Needed: the skirt between a robot joint's cast housing and the light ring above it. The datum is the joint's centre, z along its axis.
- Housing: its open rim is a plane tilted 23°, which crosses the axis at z = 76. A foam gasket on it is squeezed to 1.35.
- The joint's outline is Ø186 at z = 0 and shrinks with the square of z to Ø170 at z = 137. The skirt continues it.
- Light ring: 3 thick, with its lower face at z = 132, where it is Ø171.1 outside. It is glued on and must be centred. The inner half of that face bears a raised gate mark.
- Inside are a Ø124 drive board and leads close to the wall.
- A lid above the ring pulls the whole stack down; no other fixing is available.
- IP54, knocks from people, 500 a year.

The skirt only has to pass the lid's pull to the gasket, so a plain 3 mm wall in moulded ABS does it, without bosses or screws. It follows the joint's outline and is cut off by the tilted plane, 17 mm high on one side and about 94 on the other. The outline narrows upward by nearly 2° even at its lowest point, so the part leaves its mould without added draft.

At the top, a tongue stands 2.5 mm up inside the light ring and centres it while the glue sets. Beside the tongue runs a trough, 0.7 deep and about 1.8 wide. It takes the glue and the ring's gate mark, so the ring sits down on the outer half of the wall and the visible seam stays closed.

CAD program (build123d, mm):

```python
"""Lamp cap."""

import math
from functools import cache
from build123d import *

class Sizes:
    def __init__(self, **sizes):
        self.__dict__.update(sizes)


SPIGOT_PLAY = 0.05
SHOULDER_SEAM = Sizes(name="Shoulder", r=90, band=15, seat=88, bore=81, room=77, floor=-2, play=SPIGOT_PLAY, screw=(5, 16), count=24, level=6, pin=(5, 12), pin_out=6)
BOARD_T = 1.6
LARGE_BOARD = dict(flat=53.5, pillars=39, pillar=12, motor=("Motor plug 60 A", 52, -9.5), power=("Power plug 60 A", 47.5, 18), data=(42, 34.5), thermistor=(50, -25))
ARM_BOARD = Sizes(name="Arm drive board", r=62, hole=17, fed="tube", tube_power="Power plug 60 A", tube_plugs=24, rim_plugs=59, **LARGE_BOARD)
GASKET_SQUEEZED = 1.35
BELL_PILOT = 2
RING = Sizes(rim=3, h=7, hub=4, screw=(2.5, 4), level=5, flat=0.5, angle=225)
GUARD = Sizes(wall=1.3, flange=1.5, barb=0.6, key=1.2, collar=3.5, collar_wall=1, bead=0.7)


class Joint(Sizes):
    """One size of joint; the levels of its stack follow from the sizes of its parts."""

    def __init__(j, **sizes):
        super().__init__(**sizes)
        j.shoulder = j.front - j.seam.band  # of the socket that the output flange sits in
        j.spline_face = j.gear_seat - j.gear_l
        j.bulkhead = j.gear_seat + j.bulkhead_t
        j.bearing_seat = j.bulkhead - j.bearing_w
        j.stack = j.bulkhead + 2 + j.winding_l
        j.stack_end = j.stack + j.stack_l
        j.sleeve_end = j.stack_end + j.winding_l + j.lead_room
        j.plate_pilot = j.sleeve_end - 3
        j.brake = j.sleeve_end + j.plate_t
        j.disc = j.brake + j.brake_l - 5.1
        j.bell_foot = j.brake - BELL_PILOT
        j.bell_bore = j.brake_r + 0.5
        j.motor_ring = j.brake + j.brake_l + 1
        j.encoder_plate = j.motor_ring + RING.h + 1
        j.bell_top = j.encoder_plate + j.bell_t
        j.output_ring = j.bell_top + 0.5
        j.tube_end = j.output_ring + RING.h
        j.motor_ring_bore, j.output_ring_bore = j.square / 2 - 1, j.tube_bearing_r[0] - 0.5
        j.board_z = j.bell_top + j.board.pillar
        j.collar = -j.guard_depth - j.guard_floor  # of the wire guard, from the board's underside
        j.guard_end = j.collar - GUARD.collar - GUARD.bead
        j.cap_seat = j.board_z + BOARD_T + j.cap_pillar
        j.flange_floor = j.spline_face - j.front_seal[2] - 0.5
        j.cam_nose = j.flange_floor + 1
        j.cam_screw_seat = j.cam_nose + j.cam_screw[0] + 0.3
        j.shaft_nose = j.cam_screw_seat + j.cam_web
        j.flange_face = j.shoulder + j.seam.floor
        j.flange_hub = j.flange_face - j.hub_l


SHOULDER = Joint(
    name="Shoulder", seam=SHOULDER_SEAM, branch=SHOULDER_SEAM, board=ARM_BOARD,
    front=-96, neck=104.5, top=147, belly=93, crown=85, edge=10, blend=(95, 110), rim=76, slant=23,
    dish=57, dish_slope=5, dish_depth=4, housing_finish="#a8a9ab paint", cap_finish="#ececec plastic",
    wall=6, cap_wall=3, hub_l=6, bulkhead_t=21, sleeve_r=66, notch=16, notch_y=-9.5, lead_room=8, plate_t=11, plate_circle=62, plate_screw=(4, 20),
    gear=40, ratio=160, gear_seat=-48, gear_l=53, gear_r=85, gear_t=29, gear_circle=79, gear_screw=(6, 40), gear_grams=5100,
    spline_r=67.5, spline_l=22, spline_circle=61, spline_screw=(6, 16), spline_sink=6.4, cam_l=18, cam_web=5.5, cam_circle=25.5, cam_screw=(4, 12),
    o_rings=((142, 2), (105, 2)), seal=(58, 75, 8), front_seal=(65, 80, 6), bearing_r=(30, 39), bearing_w=10, bearing_kn=11.4, bearing_grams=104,
    motor_r=57.5, stack_l=50, winding_l=6.5, winding_r=54.7, air_gap_r=43.5, rotor_bore=36, slots=24, poles=28, motor_nm=6, rpm=3600, amps=60, motor_grams=(1120, 345, 685),
    shaft_bore=22, square=52, tube_r=21, tube_bore=17, brake_r=52, brake_l=23, brake_circle=46.5, brake_screw=(4, 30), brake_nm=8, brake_amps=0.35, brake_grams=850,
    bell_t=8, bell_screw=(4, 50), window=43, tube_bearing_r=(20, 25), tube_bearing_w=6, tube_bearing_kn=2.5, tube_bearing_grams=23,
    ring_r=32, guard_depth=13, guard_floor=3, wave=100, cap_pillar=20, riser=74, phase_d=3.6, wire_d=4.5, rated=586, peak=841, speed=120)
HALO = (132, 142)
TROUGH = Sizes(w=1.6, depth=0.7)  # under the inner half of the ring, for the glue and the mark of the ring's gate


def sin(angle):
    return math.sin(math.radians(angle))


def cos(angle):
    return math.cos(math.radians(angle))


def chamfered(points):
    """Corners (r, z); a third number breaks that corner."""
    out = []
    for k, (r, z, *size) in enumerate(points):
        if not size:
            out.append((r, z))
            continue
        for other in (points[k - 1], points[(k + 1) % len(points)]):
            f = size[0] / math.dist((r, z), other[:2])
            out.append((r + f * (other[0] - r), z + f * (other[1] - z)))
    return out


def section(points):
    with BuildSketch(Plane.XZ) as sketch:
        Polygon(*chamfered(points), align=None)
    return sketch.sketch


def skin(j, z):
    """Radius of the barrel, which is fullest at z = 0."""
    end_r, end_z = (j.seam.r, j.front) if z < 0 else (j.crown, j.top - j.edge)
    return j.belly - (j.belly - end_r) * (z / end_z) ** 2


def skin_curve(j, z0, z1, inset=0):
    return [(skin(j, z) - inset, z) for z in (z0 + (z1 - z0) * k / 8 for k in range(9))]


@cache
def barrel(j, inset=0):
    with BuildPart() as body:
        with BuildSketch(Plane.XZ):
            with BuildLine():
                side = Spline(*skin_curve(j, j.front, j.top - j.edge, inset))
                edge = TangentArc(side @ 1, (j.crown - j.edge - 1, j.top - inset), tangent=side % 1)
                Polyline(edge @ 1, (0, j.top - inset), (0, j.front), side @ 0)
            make_face()
        revolve(axis=Axis.Z)
    return body.part.rotate(Axis.Z, 180)


def rim_plane(j, offset=0):
    return Plane((0, 0, j.rim), (cos(j.slant), 0, sin(j.slant)), (-sin(j.slant), 0, cos(j.slant))).offset(offset)


def halo_slice(plane, top):
    with BuildPart() as piece:
        add(barrel(SHOULDER))
        add(barrel(SHOULDER, SHOULDER.cap_wall), mode=Mode.SUBTRACT)
        split(bisect_by=plane, keep=Keep.TOP)
        split(bisect_by=Plane.XY.offset(top), keep=Keep.BOTTOM)
    return piece.part


@cache
def make_lamp_cap():
    inner, z, floor = skin(SHOULDER, HALO[0]) - SHOULDER.cap_wall, HALO[0], HALO[0] - TROUGH.depth
    with BuildPart() as cap:
        add(halo_slice(rim_plane(SHOULDER, GASKET_SQUEEZED), z))
        revolve(section([(inner - 2, floor - 2), (inner + 1, floor - 2), (inner + 1, z), (inner - 0.3, z), (inner - 0.7, z + 2.5), (inner - 2.1, z + 2.5)]), Axis.Z)  # tongue
        revolve(section([(inner - 0.2, floor), (inner + TROUGH.w - 0.1, floor), (inner + TROUGH.w, z), (inner - 0.3, z)]), Axis.Z, mode=Mode.SUBTRACT)
    return cap.part


result = make_lamp_cap()
```
